One side of a rover's camera head is open for assembly, and this part closes it and carries the pin on which that side tilts. Seen from the tilt axis, with y positive to the rear, the rim runs from y -46 to 15 mm and z -24 to 44 mm with 9 mm corners, and has holes for 2.9 mm tapping screws at (-36, -19), (-41, 39) and (-17, 39); the pin, on the axis, ends in 4 mm of M3 thread. A yoke arm passes 4 mm outside the rim and a servo's back lies 3.7 mm inside it, jolts load the pin with 10 N, and ten are made a year for use in dust and spray.

The space is the difficulty: 4 mm outside the rim, 3.7 mm inside, and a thread needed in between. A 3 mm plate leaves 1 mm to the yoke arm. By itself it is too thin for the pin's thread, so a 10 mm boss on the inside reaches 3.4 mm further and stops 0.3 mm short of the servo.

That gives 6.4 mm of depth on the tilt axis. A 4 mm hole, 5 mm deep, takes a brass M3 insert 4 mm long, since a thread cut in nylon would wear when the head is taken off. The last 1.4 mm stays closed and keeps water out.

Sintered PA12 makes plate and boss in one piece without a mould. The outline follows the rim exactly, with a 0.5 mm chamfer outside. Three 3.2 mm holes pass the tapping screws. The pin lies behind all three, so its load also twists the cover on them, but at 10 N that is little.

The part in OpenSCAD (millimetres):

```openscad
// Head cover.

$fn = 96;
eps = 0.01;

HEAD_X = [-22, 24];
HEAD_Y = [-46, 15];
HEAD_Z = [-24, 44];
HEAD_R = 9;
HEAD_WALL = 3;
HEAD_SCREWS = [[-36, -19], [-41, 39], [-17, 39]];  // [y, z]
EDGE = 0.5;  // chamfer around the outer face

x0 = HEAD_X[0] - HEAD_WALL;

module plate() {
    hull()
        for (y = [HEAD_Y[0] + HEAD_R, HEAD_Y[1] - HEAD_R],
             z = [HEAD_Z[0] + HEAD_R, HEAD_Z[1] - HEAD_R])
            translate([y, z, 0]) {
                cylinder(h = EDGE, r1 = HEAD_R - EDGE, r2 = HEAD_R);
                translate([0, 0, EDGE])
                    cylinder(h = HEAD_WALL - EDGE, r = HEAD_R);
            }
}

module cover() {
    translate([x0, 0, 0])
        rotate([90, 0, 90])
            difference() {
                union() {
                    plate();
                    cylinder(h = 6.4, r = 5);
                }
                // M3 insert for the tilt pin
                translate([0, 0, -eps])
                    cylinder(h = 5 + eps, r = 2);
                for (p = HEAD_SCREWS)
                    translate([p[0], p[1], -eps])
                        cylinder(h = HEAD_WALL + 2 * eps, r = 1.6);
            }
}

cover();
```
